This is the outer length of a pole that spreads the catch net of a table tennis robot. It comes off for packing.

1. It continues a 12 mm round pole in line. A round spigot, 9.5 mm across, stands 40 mm out of that pole and has an M4 cross thread 20 mm from the joint. The thread runs right through, and its screw goes in from the side away from the player.
2. The net's outer corner must be held about 600 mm along the pole's line from the joint and 250 mm from that line toward the player.
3. The net's webbing loops are sewn for a 12 mm pole and slide on from the outer end. A rubber cap, pushed 16 mm over that end, then keeps them on and covers the cut edge.
4. When the robot is folded, a tray's corner lifts the pole, sliding on it between 350 and 430 mm from the joint.
5. Caught balls pull with up to 5 N at the tip, in any direction.
6. Indoor use, handled often; 30,000 a year.

The tip lies well off the pole's line, and loops and a tray corner must slide along the way. That calls for one smooth curve, so I bend a single steel tube, 12 x 1 mm, and powder-coat it.

The shape is 300 mm straight, a 55° bend at 240 mm radius, then 190 mm straight. Its tip lands 606 mm along and 258 mm toward the player. The bend's large radius lets the loops and the tray's corner pass without catching.

At the joint, 5 N on a reach of 658 mm gives 3,290 N mm. With a section modulus of 88 mm³ that is 37 N/mm², low for this steel.

The 10 mm bore slips over the spigot with 0.5 mm of play. One 4.5 mm hole, 20 mm from the end and on the outside of the bend, takes the M4 screw. The screw draws the joint tight and also sets the bend's direction, but the owner can still fit it half a turn round: the spigot's thread is open on both sides, and the pole would then bend away from the player. The instructions must show the screw's head on the side away from the player.

CAD program (FreeCAD, mm):

```python
"""Pole extension."""

from math import cos, radians, sin

import FreeCAD as App
import Part
from FreeCAD import Vector

TUBE = 12
TUBE_WALL = 1
POLE_BEND, EXTENSION = 240, (300, 55, 190)  # extension: straight, bend, straight
SPIGOT_SCREW = 20
SPIGOT_HOLE = 4.5


def ring(d, wall):
    """Tube section on the XY plane."""
    outer = Part.Face(Part.Wire(Part.makeCircle(d / 2)))
    inner = Part.Face(Part.Wire(Part.makeCircle(d / 2 - wall)))
    return outer.cut(inner).Faces[0]


def bent(straight, bend, top, radius, d, wall):
    """Tube that runs up z and bends toward -y."""
    centre = Vector(0, -radius, straight)
    axis = Vector(1, 0, 0)
    section = ring(d, wall)
    bend_start = section.translated(Vector(0, 0, straight))
    bend_end = bend_start.rotated(centre, axis, bend)
    direction = Vector(0, -sin(radians(bend)), cos(radians(bend)))

    lower = section.extrude(Vector(0, 0, straight))
    elbow = bend_start.revolve(centre, axis, bend)
    upper = bend_end.extrude(direction * top)
    return lower.multiFuse([elbow, upper]).removeSplitter()


tube = bent(*EXTENSION, POLE_BEND, TUBE, TUBE_WALL)
hole = Part.makeCylinder(SPIGOT_HOLE / 2, TUBE, Vector(0, TUBE, SPIGOT_SCREW), Vector(0, -1, 0))
pole = tube.cut(hole)

result = pole
Part.show(result)
```
